To drive a self-rolling ball, this link carries 8.8 g of steel plates round a gearmotor's shaft; it must pass on the motor's 15 mN m at stall, yet give way in a 0.8 m drop before the gears suffer. Heights are from the ball's centre, along the axis: the 3.0 mm shaft has a flat, 2.5 across, from Z -13.6 to its tip at Z -17.2, below a gearbox that ends at Z -12.7 (its bush at -13.4) and sweeps a radius of 7.7. The four plates, 1.5 thick, are 150 degree sectors from radius 8.5 to 14.9 with 2.25 mm holes at radius 11.7, ±45 degrees, and lie from Z -8.1 up, under fixed parts at Z -0.9, or at Z -1.4 outside radius 13.8; the shell is a sphere of radius 18.0 with a cup of 5.6 mm bore at the pole, from Z -16.0 to -17.5. Yearly need: 200,000.

The hub has to spring and slide on steel, so the arm is injection-moulded acetal, which does both and can be heat-staked.

The arm is cranked: a 1.2 mm web passes under the gearbox, rises at radius 8.4, and ends in a shelf beside it at Z -8.1. The plates thus sit where the ball is wide.

A 1.0 mm slit, ending in a 3 mm eye, divides the 5 mm hub into two jaws. The bore is 2.4 across the flat, so the jaws grip 0.1 mm tight. Two lands bear on the flat, and a hollow between them fits the shaft's round side. In a drop the jaws ride over the flat and the hub turns. I estimate that at 17 mN m, just over stall, to be tested. Afterwards friction drives the hub, with less than stall torque.

Two 2.1 mm studs pass through the plates and are staked to 3.2 mm heads, which end at Z -1.5. Cheeks stand 0.1 mm off the plates' ends.

CAD program (build123d, mm):

```python
"""Weight arm."""

import math
from build123d import *

BALL_R = 20.5
DRAFT = 1.0
RIB_DRAFT = 0.6
LEAD_IN = 0.3
SHAFT_D = 3.0
SHAFT_FLAT = 2.5
WEIGHT_ANGLE = 150
PLATE_T, PLATES, SHELF_Z, SHELF_R = 1.5, 4, -8.1, 14.0
STUD_R = 11.7
STUD_ANGLE = 45
STUD_D = 2.1
STUD_HEAD_D = 3.2
STUD_HEAD_H = 0.6
ARM_WALL, WEB_Z, CRANK_R, CRANK_LEAN = 1.2, -13.6, 8.4, 0.5
HUB_D, HUB_L, GUSSET_R, GUSSET_H = 5.0, 3.6, 5.0, 0.6
PRESS, JAW_LIFT = 0.1, 0.2  # the hub's two jaws are sprung across the shaft's flat, and open this much further as they ride over it
SLIT_W, SLIT_EYE_X, SLIT_EYE_D = 1.0, 5.1, 3.0
CHEEK_R, CHEEK_H = (9.5, 13.4), 3.6
ON_BASE = (Align.CENTER, Align.CENTER, Align.MIN)
HANGING = (Align.CENTER, Align.CENTER, Align.MAX)


def polar(r, angle):
    return r * math.cos(math.radians(angle)), r * math.sin(math.radians(angle))


def lean(height, angle=DRAFT):
    return height * math.tan(math.radians(angle))


def level(z):
    return Plane.XY.offset(z)


def corners(sketch, *points):
    return [sketch.vertices().sort_by_distance(Vector(point))[0] for point in points]


STUDS = [polar(STUD_R, side * STUD_ANGLE) for side in (1, -1)]


def sector(beyond, reach=2 * BALL_R):
    """The weight's sector in plan, with both edges moved out."""
    apex = Vector(-beyond / math.sin(math.radians(WEIGHT_ANGLE / 2)), 0)
    with BuildSketch() as plan:
        Polygon(apex, *(apex + Vector(polar(reach, a)) for a in (-WEIGHT_ANGLE / 2, 0, WEIGHT_ANGLE / 2)), align=None)
    return plan.sketch


ARM_TOP = [(0, WEB_Z), (CRANK_R, WEB_Z), (CRANK_R + CRANK_LEAN, SHELF_Z), (SHELF_R, SHELF_Z)]


def flatted(diameter, across):
    """A round section with a flat toward +Y, which lies centred on the output shaft's own size across its flat."""
    back = -SHAFT_D / 2 + (SHAFT_FLAT - across) / 2
    with BuildSketch() as section:
        with Locations((0, back + diameter / 2)):
            Circle(diameter / 2)
        with Locations((0, back + across)):
            Rectangle(2 * diameter, diameter, align=(Align.CENTER, Align.MIN), mode=Mode.SUBTRACT)
    return section.sketch


def hub_bore(mouth=0.0):
    return flatted(SHAFT_D + mouth, SHAFT_FLAT - PRESS + mouth)


def hub_slit(wider=0.0):
    with BuildSketch() as slit:
        Rectangle(2 * SLIT_EYE_X, SLIT_W + wider)
        with Locations((SLIT_EYE_X, 0)):
            Circle((SLIT_EYE_D + wider) / 2)
    return slit.sketch


staked = True

stack, web_under, shelf_under = PLATES * PLATE_T, WEB_Z - ARM_WALL, SHELF_Z - ARM_WALL
crank_out, edge = CRANK_R + ARM_WALL, 0.1 + ARM_WALL
with BuildPart() as arm:
    # Cranked sector: the web passes the gearbox's front, and the shelf carries the plates beside it
    with BuildSketch(Plane.XZ) as section:
        knee, armpit = (crank_out - 0.1, web_under), (crank_out + CRANK_LEAN - 0.1, shelf_under)
        Polygon(*ARM_TOP[::-1], (0, web_under), knee, armpit, (SHELF_R - lean(ARM_WALL), shelf_under), align=None)
        fillet(corners(section, ARM_TOP[1], armpit), ARM_WALL / 2)
        fillet(corners(section, knee), 1.5 * ARM_WALL)
    revolve()
    loft([level(SHELF_Z) * sector(edge), level(web_under) * sector(edge - lean(SHELF_Z - web_under))], mode=Mode.INTERSECT)
    # Hub for the gearmotor's 3 mm D-shaft
    with Locations((0, 0, WEB_Z)):
        Cone(HUB_D / 2 - lean(HUB_L), HUB_D / 2, HUB_L, align=HANGING)
    chamfer(arm.edges().group_by(Axis.Z)[0], LEAD_IN)
    # A cone spreads the hub's root into the web
    with Locations((0, 0, web_under)):
        Cone(HUB_D / 2 - LEAD_IN, GUSSET_R, GUSSET_H, align=HANGING)
        Cylinder(GUSSET_R, ARM_WALL, align=ON_BASE)
    extrude(level(WEB_Z) * hub_bore(), amount=-HUB_L, mode=Mode.SUBTRACT)
    loft([level(WEB_Z) * hub_bore(LEAD_IN), level(WEB_Z - LEAD_IN) * hub_bore()], mode=Mode.SUBTRACT)
    # Two lands bear on the shaft's flat; the hollow between them cradles its round side once the hub has slipped
    with BuildSketch(level(WEB_Z)):
        with Locations((0, -PRESS / 2 - JAW_LIFT)):
            Circle(SHAFT_D / 2)
        Rectangle(SHAFT_D, SHAFT_D, align=(Align.CENTER, Align.MIN), mode=Mode.INTERSECT)
    extrude(amount=-HUB_L, mode=Mode.SUBTRACT)
    # The slit makes two jaws of the hub; in a drop they ride over the flat, and spare the gears
    loft([level(WEB_Z) * hub_slit(), level(WEB_Z - HUB_L) * hub_slit(2 * lean(HUB_L, RIB_DRAFT))], mode=Mode.SUBTRACT)
    # Cheeks at both ends of the plates
    with BuildSketch(level(SHELF_Z)):
        for side in (1, -1):
            with Locations(Rot(0, 0, side * WEIGHT_ANGLE / 2) * Pos(sum(CHEEK_R) / 2, side * (edge - ARM_WALL / 2))):
                Rectangle(CHEEK_R[1] - CHEEK_R[0], ARM_WALL)
    extrude(amount=CHEEK_H, taper=DRAFT)
    # Studs, whose ends are heat-staked over the top plate
    tip_r = STUD_D / 2 - lean(stack, RIB_DRAFT)
    with Locations(*((x, y, SHELF_Z) for x, y in STUDS)):
        Cone(STUD_D / 2, tip_r, stack, align=ON_BASE)
    head, point = (STUD_HEAD_D / 2, STUD_HEAD_D / 2 - STUD_HEAD_H), (tip_r, tip_r - LEAD_IN)
    point_h = STUD_HEAD_H * (sum(head) ** 2 - math.prod(head)) / (sum(point) ** 2 - math.prod(point))  # the head's volume
    with Locations(*((x, y, SHELF_Z + stack) for x, y in STUDS)):
        if staked:
            Cone(*head, STUD_HEAD_H, align=ON_BASE)
        else:
            Cone(*point, point_h, align=ON_BASE)

result = arm.part
```
